We need 240 of these a year, one for each side of a driverless forklift's frame, to stiffen it between the front bulkhead and the rear ballast. Measured back from the bulkhead's rear face, it meets two 40 mm posts centred at 80 and 525 mm, whose inner faces stand 425 mm from the centreline, and the end of a 20 mm cross wall at 385 to 405 mm. It stands on a base plate 20 mm thick and 988 mm wide. Ballast inside reaches 407 mm from the centreline, and the battery slides out sideways 255 mm above the base plate. When the load all but lifts the rear wheel, the overhanging ballast bends the frame with 11 kN·m, half on each side.

Left to itself, the base plate would take 11 kN·m on 988 × 20² / 6 = 65,900 mm³, or 167 MPa, and sag visibly. A plate on edge is far stiffer for its weight.

I make it 235 mm high, which stays 20 mm under the battery's way out, and 12 mm thick, which leaves 6 mm to the ballast when its outer face lies on the posts. That gives 12 × 235² / 6 = 110,000 mm³. Even if it took its 5.5 kN·m with no help from the base plate, it would see 50 MPa.

It runs 545 mm, from the bulkhead to the rear edge of the second post, so that both posts and the cross wall can be welded to it. It is a laser-cut rectangle of S355 with no holes, and the same piece serves both sides.

The part in CadQuery (millimetres):

```python
"""Side member, drawn flat: x runs forward and y up, from a point on the floor 235 ahead of the bulkhead's rear face. The base plate's top is at y = 65."""

import cadquery as cq

FLOOR_GAP = 45
BASE_T = 20
BASE_TOP = FLOOR_GAP + BASE_T
BULKHEAD_X = -235
POST_X = (-315, -760)
POST_T = 40
SILL_T, SILL_TOP = 12, 300  # the side members, which carry the rear ballast's moment to the bulkhead

rear = POST_X[1] - POST_T / 2
plate = (
    cq.Workplane("XY")
    .moveTo(rear, BASE_TOP)
    .lineTo(BULKHEAD_X, BASE_TOP)
    .lineTo(BULKHEAD_X, SILL_TOP)
    .lineTo(rear, SILL_TOP)
    .close()
    .extrude(SILL_T)
)

result = plate
```
